A roller in a prosthetic ankle pushes a spring plunger at every step, and this pin carries the roller with up to 2.2 kN across it. Measured from the outer face of the first ear of its block, the pin passes an ear 7.9 mm thick bored 8.5 mm, a 10.2 mm slot with the roller's dry bush (8 mm bore, 10 mm long), and a second ear 7.9 mm thick bored 8.0 mm; outside the first ear there is an 11 mm clear circle and 7 mm to the frame. The roller must be replaceable from that side, and the yearly need is 25.

A dry bush needs a hard, smooth journal, so the pin is turned from 16MnCr5 with stock left on, case-hardened and ground to 7.98 mm. With the ears taken at their centres, bending is 1,100 N × 6.55 mm = 7.2 N m, or about 145 MPa in an 8 mm section, which is modest for this steel.

Only the first 7.9 mm is a press fit: a collar of 8.52 mm in the 8.5 mm bore. The journal therefore slides freely through bush and far ear, and the press cannot score it. A head 10.5 mm wide and 0.8 mm thick stops the pin at the right depth and stays inside the clear circle. An M3 thread in the head takes a puller screw, so the pin comes out from the side it went in. It is 26.8 mm long and the frame leaves only 7 mm beside the ear, so the foot is taken out of the frame before the roller is changed.

The part in OpenSCAD (millimetres):

```openscad
// Cam pin.

$fn = 96;

PITCH = 0.5;  // of the M3 puller thread
TIGHT = 0.02;  // interference of a press fit
RUN = 0.04;  // play of a shaft in its bush
END_PLAY = 0.1;
LEAD_IN = 0.4;
DRILL_POINT = 0.3;  // height of a 118 degree point, in diameters
PIN_D = 8;
// the cam pin is pressed in by a collar, up to its head
COLLAR_D = 8.5;
PIN_HEAD_D = 10.5;
PIN_HEAD_T = 0.8;
CAM_HALF = 13;
ROLLER_W = 10;
eps = 0.01;

PULLER_THREAD_D = 3;
PULLER_THREAD_DEPTH = 6;
JOURNAL_D = PIN_D - RUN / 2;
// under the head, whose underside is z = 0
CAM_PIN_LONG = 2 * CAM_HALF;
CAM_PIN_COLLAR = CAM_HALF - ROLLER_W / 2 - END_PLAY;
CAM_PIN_PROFILE = [
    [JOURNAL_D / 2 - LEAD_IN, CAM_PIN_LONG],
    [JOURNAL_D / 2, CAM_PIN_LONG - LEAD_IN],
    [JOURNAL_D / 2, CAM_PIN_COLLAR],
    [(COLLAR_D + TIGHT) / 2, CAM_PIN_COLLAR - LEAD_IN],
    [(COLLAR_D + TIGHT) / 2, 0],
    [PIN_HEAD_D / 2, 0],
    [PIN_HEAD_D / 2, -PIN_HEAD_T]
];

// A blind tapped hole from its mouth at z = 0 upward.
module tapped_bore(d, depth, pitch) {
    pilot = d - pitch;  // the drill's diameter
    pilot_depth = depth + 2 * pitch;
    rotate_extrude()
        polygon([
            [0, -eps],
            [d / 2, -eps],
            [d / 2, depth],
            [pilot / 2, depth],
            [pilot / 2, pilot_depth],
            [0, pilot_depth + DRILL_POINT * pilot]
        ]);
}

module pin() {
    difference() {
        rotate_extrude()
            polygon(concat([[0, CAM_PIN_LONG]], CAM_PIN_PROFILE, [[0, -PIN_HEAD_T]]));
        translate([0, 0, -PIN_HEAD_T])
            tapped_bore(PULLER_THREAD_D, PULLER_THREAD_DEPTH, PITCH);
    }
}

pin();
```
